This part joins a swinging aluminium arm to its upright steel shaft. Heights count from the shaft's shoulder. Above it the shaft is 25 mm in diameter and 32.5 mm long, with an 8 x 7 x 24 key centred at 16.5 mm and an M10 thread in its end for a washer of 36 mm. The arm is a 15 mm plate whose underside lies at 18 mm. It has a 44 mm bore, four 6.6 mm holes on a 70 mm circle, and a 6 mm dowel hole on that circle, 45 degrees from two of them. The drive gives up to 50 N m, in both directions, several thousand times a shift. The arm also tips the joint with 30 N m. Two fixed lugs stand 49 mm from the axis up to 14 mm high. Sixty are needed yearly.

Reversing torque on a key would beat out aluminium, so the hub is C45 steel and spreads the load into the arm over a wide flange. It is turned, then keyed, drilled and reamed.

The key sees 50/0.0125 = 4,000 N on 16 x 3 mm of flank, 83 MPa, which C45 carries. The bore runs the full 33 mm, half a millimetre longer than the shaft, so the end washer clamps the hub on its shoulder.

The flange is 95 mm across and 18 mm thick. It passes the lugs with 1.5 mm and gives the four M6 threads their full depth. A spigot of 43.98 mm, 15 mm high, centres the arm. At the keyway's corners it still has 5.7 mm of wall. A dowel, pressed into a 5.98 mm hole at 35 mm radius, keeps the arm's angle when it is taken off.

The part in FreeCAD (millimetres):

```python
"""Arm hub."""

import math

import FreeCAD as App
import Part
from FreeCAD import Vector

KEYS = {14: (5, 5, 3), 17: (5, 5, 3), 25: (8, 7, 4)}  # DIN 6885 by shaft: width, height, depth of seat
SLIP = 0.02  # comes off a shaft that is pushed in by hand
DOWELS = {6: (5.98, 6.02), 8: (7.98, 8.02)}  # reamed holes for an ISO 2338 pin: where it is pressed in, and where it slides


def polar(r, degrees, x=0, y=0):
    return x + r * math.cos(math.radians(degrees)), y + r * math.sin(math.radians(degrees))


def ring(d, count, start=45, x=0, y=0):
    """A bolt circle about (x, y)."""
    return [polar(d / 2, start + k * 360 / count, x, y) for k in range(count)]


COLUMN_D = 95
HUB_T = 18
HUB_BORE = 25
HUB_SPIGOT = 44
HUB_HOLES = ring(70, 4)
HUB_DOWEL = (35, 0)
ARM_T = 15


def holes(points, d, depth):
    return [Part.makeCylinder(d / 2, depth, Vector(x, y, 0)) for x, y in points]


def half_section(points):
    """The face that is turned about z: corners (diameter, z) or (diameter, z, chamfer)."""
    corners = [Vector(p[0] / 2, 0, p[1]) for p in points]
    broken = []
    for k, (corner, p) in enumerate(zip(corners, points)):
        if len(p) == 3:
            for other in (corners[k - 1], corners[(k + 1) % len(corners)]):
                along = other - corner
                broken.append(corner + along * (p[2] / along.Length))
        else:
            broken.append(corner)
    return Part.Face(Part.makePolygon(broken + broken[:1]))


def keyway(d, start, end):
    width, high, deep = KEYS[d]
    return Part.makeBox(d / 2 + high - deep + 0.3, width, end - start, Vector(0, -width / 2, start))


def make_arm_hub():
    top, spigot = HUB_T + ARM_T, HUB_SPIGOT - SLIP
    section = half_section([(HUB_BORE, 0, 0.5), (COLUMN_D, 0, 1), (COLUMN_D, HUB_T, 0.5), (spigot, HUB_T), (spigot, top, 0.5), (HUB_BORE, top)])
    hub = section.revolve(Vector(0, 0, 0), Vector(0, 0, 1), 360)
    hub = hub.cut(keyway(HUB_BORE, 0, top))
    hub = hub.cut(holes(HUB_HOLES, 6, HUB_T))
    hub = hub.cut(holes([HUB_DOWEL], DOWELS[6][0], HUB_T))
    return hub


result = make_arm_hub()
Part.show(result)
```
